- Holds the input bearing in a robot's wrist and centres the wrist on the forearm.
- Datum: outer face of the bearing's outer ring, positive toward the forearm.
- Bearing: 45 × 75 × 23, double row; only its outer ring may be touched.
- Wrist bore: 74.98 mm up to 49.5 mm, then a recess of 100 mm up to the joint face at 62 mm. Six M5 threads on an 88 mm circle in the recess floor.
- Forearm: recess of 74.98 mm, 8 mm deep from the joint face, which must close on its own faces.
- Two 8 mm oil ways enter the wrist bore at 7 and 25 mm and must reach the inside.
- A 30 mm shaft turns within.
- 1,800 a year, in gear oil.

One tube does all three jobs. It is 69 mm long, 74.94 mm outside and 65 mm inside, so its end bears on the outer ring only. It stands 7 mm into the forearm's recess and stops 1 mm short of the floor, which leaves the joint faces to close.

A 99 mm collar, 6 mm thick, takes six M5 screws. It begins at 50 mm, half a millimetre off the recess floor, so the screws' force goes to the bearing and not to the housing. The screw heads end 1 mm below the joint face.

Between 4 and 30 mm the outside is turned down to 70.98 mm. Both oil ways open into that ring, and four 10 mm holes lead on to the gears at any angle of fitting. The wall there is still 3 mm.

Loads are light and weight at the wrist counts, so it is turned from 6061 tube.

The part in build123d (millimetres):

```python
"""Pilot sleeve."""

import math
from collections import namedtuple
from build123d import *

X, Y, Z = Vector(1, 0, 0), Vector(0, 1, 0), Vector(0, 0, 1)
ORIGIN = (0, 0, 0)
FOREARM_L = 960  # axis 3 to the wrist centre
PLAY = 0.04  # off a shaft or pilot that slides in
HOUSED, WIDE_HOUSED, WIDE_SEAT = 0.02, 0.06, 100  # off a bearing's seat, which is warmed to take it: N7, and P7 where it is wide
LEAD = 0.5
STOCK = 3
CLEAR = {3: 3.4, 4: 4.5, 5: 5.5, 6: 6.6, 8: 9, 10: 11, 12: 13.5, 16: 17.5}
CARBIDE_POINT = 140


def facing(spot, way):
    """The plane through spot that looks along way."""
    first = Z if abs(way.X) > 0.5 else X
    return Plane(spot, x_dir=first - way * first.dot(way), z_dir=way)


def at(spot, way=Z, spin=0):
    return facing(spot, way).location * Rot(0, 0, spin)


def polar(radius, angle):
    return radius * math.cos(math.radians(angle)), radius * math.sin(math.radians(angle))


def ring(centre, way, circle, count, start=0):
    return [facing(centre, way).from_local_coords(polar(circle / 2, start + 360 * k / count)) for k in range(count)]


def moved(spots, by):
    return [Vector(spot) + by for spot in spots]


def oblong(u0, u1, v0, v1, r=0):
    return [(u0, v0, r), (u1, v0, r), (u1, v1, r), (u0, v1, r)]


def corners(points):
    """Each corner (u, v, radius) as the points that draw it: one if sharp, two for a chamfer (radius under 0), three for an arc."""
    drawn = []
    for before, here, after in zip(points[-1:] + points[:-1], points, points[1:] + points[:1]):
        p, r = Vector(here[:2]), here[2] if len(here) > 2 else 0
        a, b = (Vector(before[:2]) - p).normalized(), (Vector(after[:2]) - p).normalized()
        half = math.acos(max(-1, min(1, a.dot(b)))) / 2
        if r > 0:
            drawn.append([p + a * (r / math.tan(half)), p + (a + b).normalized() * (r / math.sin(half) - r), p + b * (r / math.tan(half))])
        else:
            drawn.append([p - a * r, p - b * r] if r else [p])
    return drawn


def outline(points, plane=Plane.XY):
    if sum(p[0] * q[1] - q[0] * p[1] for p, q in zip(points, points[1:] + points[:1])) < 0:
        points = points[::-1]
    drawn = corners(points)
    with BuildSketch(plane) as sketch:
        with BuildLine():
            for corner, following in zip(drawn, drawn[1:] + drawn[:1]):
                if len(corner) > 1:
                    (ThreePointArc if len(corner) == 3 else Line)(*corner)
                Line(corner[-1], following[0])
        make_face()
    return sketch.sketch


def half_section(profile, centre=ORIGIN, way=Z):
    radial = facing(centre, way).x_dir
    return outline([(p[0] / 2, *p[1:]) for p in profile], Plane(centre, x_dir=radial, z_dir=radial.cross(way)))


def turn(profile, centre=ORIGIN, way=Z, mode=Mode.ADD):
    """Revolves a profile of (diameter, place along the axis, corner)."""
    revolve(half_section(profile, centre, way), Axis(centre, way), mode=mode)


def sleeve(bore, d, z0, z1, edge=0):
    return [(bore, z0, -edge if bore else 0), (d, z0, -edge), (d, z1, -edge), (bore, z1, -edge if bore else 0)]


def stepped(start, outside, inside=(), lead=LEAD):
    """The profile of a turned piece from its steps (diameter, where it ends), with a lead-in on every edge that stands out."""

    def line(steps, sign):
        points, z = [], start
        for k, (d, end) in enumerate(steps):
            proud = [j not in range(len(steps)) or sign * (d - steps[j][0]) > 3 * LEAD for j in (k - 1, k + 1)]
            points += [(d, z, -lead * proud[0]), (d, end, -lead * proud[1])]
            z = end
        return points

    return line(outside, 1) + (line(inside, -1) if inside else [(0, start), (0, outside[-1][1])])[::-1]


Cut = namedtuple("Cut", "kind way spots d depth inner pitch point", defaults=(0, 0, 0, CARBIDE_POINT))


def drilled(way, spots, d, depth, point=CARBIDE_POINT):
    return Cut("drill", way, spots, d, depth, point=point)


def pilot_hole(cut):
    """Diameter and depth of what is drilled for a hole."""
    return {"drill": (cut.d, cut.depth), "ream": (cut.d - 0.2, cut.depth + 1), "tap": (cut.d - cut.pitch, cut.depth + 2 * cut.pitch)}[cut.kind]


def cutter(cut):
    """What one round feature takes away."""
    d, depth, over = cut.d, cut.depth, 1
    if cut.kind in ("face", "spot"):
        profile = sleeve(cut.inner, d, 0, depth)
    elif cut.kind == "spigot":
        profile = [(d - 2 * (LEAD + over), over), (d, -LEAD), (d, -depth), (d + 12 * STOCK, -depth), (d + 12 * STOCK, over)]
    elif cut.kind == "seat":
        profile = [(0, 0), (d + 2 * LEAD, 0), (d, -LEAD), (d, -depth), (0, -depth)]
    elif cut.kind == "sink":
        profile = sleeve(0, d, -depth, 0)
    else:
        core, deep = pilot_hole(cut)
        point = 0 if cut.inner else core / 2 * math.tan(math.radians(90 - cut.point / 2))
        below = [(core, -depth), (core, -deep)] if core < d else []
        profile = [(0, over), (d, over), (d, -depth), *below, (0, -deep - point)]
    with BuildPart() as tool:
        turn(profile)
    return tool.part


def stadium(a, b, way, width):
    plane = Plane((a + b) / 2, x_dir=b - a, z_dir=way)
    with BuildSketch(plane) as sketch:
        SlotCenterToCenter((b - a).length, width)
    return sketch.sketch


def machine(cuts):
    """Takes the machined features out of the part that is being built."""
    for cut in cuts:
        spots = [Vector(spot) for spot in cut.spots]
        if cut.kind in ("plane", "back"):
            plane, behind = facing(spots[0], cut.way), cut.kind == "back"
            flat = [plane.to_local_coords(spot) for spot in spots]
            us, vs, r = [p.X for p in flat], [p.Y for p in flat], cut.d / 2
            extrude(outline(oblong(min(us) - r, max(us) + r, min(vs) - r, max(vs) + r, r * behind), plane), cut.depth, dir=-cut.way if behind else cut.way, mode=Mode.SUBTRACT)
        elif cut.kind in ("slot", "close slot"):
            extrude(stadium(*spots, cut.way, cut.d), cut.depth, dir=-cut.way, mode=Mode.SUBTRACT)
        else:
            tool = cutter(cut)
            with Locations(*[at(spot, cut.way) for spot in spots]):
                add(tool, mode=Mode.SUBTRACT)


Gear = namedtuple("Gear", "module teeth shift")
CHEEK_PINION, CHEEK_WHEEL = Gear(2, 14, 0.3), Gear(2, 96, -0.3)
PRESSURE_ANGLE = 20
ROOT_ROUND = 0.3  # the depth of a mitre gap's round floor, in modules
BACKLASH = 0.02  # off each tooth, as set


def pitch_d(gear):
    return gear.module * gear.teeth


def tip_d(gear):
    return gear.module * (gear.teeth + 2 + 2 * gear.shift)


def centres(pinion, wheel):
    return (pitch_d(pinion) + pitch_d(wheel)) / 2


def flank(gear, addendum=1.0, dedendum=1.25, thinned=BACKLASH):
    """(radius, half the tooth's angle) up an involute flank, from the root."""
    m, z, alpha = gear.module, gear.teeth, math.radians(PRESSURE_ANGLE)
    base, root, tip = m * z / 2 * math.cos(alpha), m * (z / 2 + gear.shift - dedendum), m * (z / 2 + gear.shift + addendum)
    half = (math.pi / 2 + 2 * gear.shift * math.tan(alpha) - thinned / m) / z + math.tan(alpha) - alpha
    radii = [root + (tip - root) * k / 5 for k in range(6)]
    rolls = [math.acos(min(1, base / r)) for r in radii]
    return [(r, math.degrees(half - math.tan(a) + a)) for r, a in zip(radii, rolls)]


def toothed(gear, thinned):
    step, edges = 360 / gear.teeth, []
    for k in range(gear.teeth):
        rising, falling = [[polar(r, k * step + s * angle) for r, angle in flank(gear, 1.1, thinned=thinned)] for s in (-1, 1)]
        root, angle = flank(gear, thinned=thinned)[0]
        edges += [Edge.make_spline(rising), Edge.make_line(rising[-1], falling[-1]), Edge.make_spline(falling[::-1]), Edge.make_line(falling[0], polar(root, (k + 1) * step - angle))]
    return Wire(edges)


def cut_teeth(gear, z0, z1):
    gaps = Face(Wire.make_circle(tip_d(gear) / 2 + gear.module), [toothed(gear, BACKLASH)])
    extrude(Pos(0, 0, z0 - LEAD) * gaps, z1 - z0 + 2 * LEAD, dir=Z, mode=Mode.SUBTRACT, clean=False)


def cone_length(gear):
    return pitch_d(gear) / math.sqrt(2)


def mitre_gap(gear):
    """One flank of a mitre gear's gap on the back cone: (half its width, height over the pitch cone)."""
    spur = Gear(gear.module, gear.teeth * math.sqrt(2), 0)
    wall = [(w, h - cone_length(gear)) for h, w in (polar(r, 180 / spur.teeth - angle) for r, angle in flank(spur, 1.2, 1.25 - ROOT_ROUND))]
    return [(wall[0][0] * u, wall[0][1] + ROOT_ROUND * gear.module * v) for u, v in (polar(1, angle) for angle in (-75, -50, -25))] + wall


def cut_mitre_teeth(gear):
    ray, sections = (X + Z).normalized(), []
    for share in (0.6, 1.1):
        left, right = [[(h * share, s * w * share) for w, h in mitre_gap(gear)] for s in (1, -1)]
        with BuildSketch(Plane(ray * cone_length(gear) * share, x_dir=X - Z, z_dir=ray)) as section:
            with BuildLine():
                Spline(*left[::-1], *right)
                Line(left[-1], right[-1])
            make_face()
        sections.append(section.sketch)
    gap = loft(sections, ruled=True, mode=Mode.PRIVATE)
    with PolarLocations(0, gear.teeth, 180 / gear.teeth):
        add(gap, mode=Mode.SUBTRACT)


def keyway_top(key, d):
    return d / 2 + key.height - key.sunk + 0.3


Round = namedtuple("Round", "profile teeth mitre keyway cuts spline", defaults=(None, None, None, (), None))


def blank(piece):
    """Its profile; the rim that takes spur teeth keeps its edges."""
    return [p[:2] if piece.teeth and p[0] == tip_d(piece.teeth[0]) else p for p in piece.profile]


Size = namedtuple("Size", "bore d width")
B3009 = Size(45, 75, 23)


def housed(size):
    return size.d - (WIDE_HOUSED if size.d > WIDE_SEAT else HOUSED)


TUBE_FRONT = 725
PILOT_SLEEVE_IN = 8
WRIST_BORE = housed(B3009)
WRIST_FACE = TUBE_FRONT - FOREARM_L
CROSS_X = -centres(CHEEK_PINION, CHEEK_WHEEL)
MITRE_SEAT = 40
INPUT_END = MITRE_SEAT + B3009.width
COLLAR_D = 99
COLLAR_Z = 50
COLLAR_T = 6
PILOT_GAP = 1
COLLAR_SCREWS = ring(ORIGIN, Z, 88, 6)
PILOT_SLEEVE_L = CROSS_X - INPUT_END - WRIST_FACE + PILOT_SLEEVE_IN - PILOT_GAP
OIL_RELIEF = WRIST_BORE - 4  # the wrist's oil ways end in this neck of the sleeve, which four holes open to the gears
PLAIN_SLEEVE = stepped(0, [(WRIST_BORE - PLAY, COLLAR_Z), (COLLAR_D, COLLAR_Z + COLLAR_T), (WRIST_BORE - PLAY, PILOT_SLEEVE_L)], [(65, PILOT_SLEEVE_L)])
PILOT_SLEEVE = Round([PLAIN_SLEEVE[0], (WRIST_BORE - PLAY, 4), (OIL_RELIEF, 4), (OIL_RELIEF, 30), (WRIST_BORE - PLAY, 30), *PLAIN_SLEEVE[1:]],
                     cuts=[*[drilled(way, [way * OIL_RELIEF / 2 + Z * 17], 10, 5) for way in (X, Y, -X, -Y)], drilled(Z, moved(COLLAR_SCREWS, Z * (COLLAR_Z + COLLAR_T)), CLEAR[5], COLLAR_T + 1)])
piece = PILOT_SLEEVE

with BuildPart() as part:
    turn(blank(piece))
    machine(piece.cuts)
    if piece.keyway:
        key, bore = piece.keyway
        extrude(outline(oblong(0, keyway_top(key, bore), -key.width / 2, key.width / 2)), FOREARM_L, both=True, mode=Mode.SUBTRACT)
    if piece.teeth:
        cut_teeth(*piece.teeth)
    if piece.mitre:
        cut_mitre_teeth(piece.mitre)
    if piece.spline:
        extrude(Face(toothed(piece.spline, 0)), FOREARM_L, dir=Z, mode=Mode.SUBTRACT, clean=False)

result = part.part
```
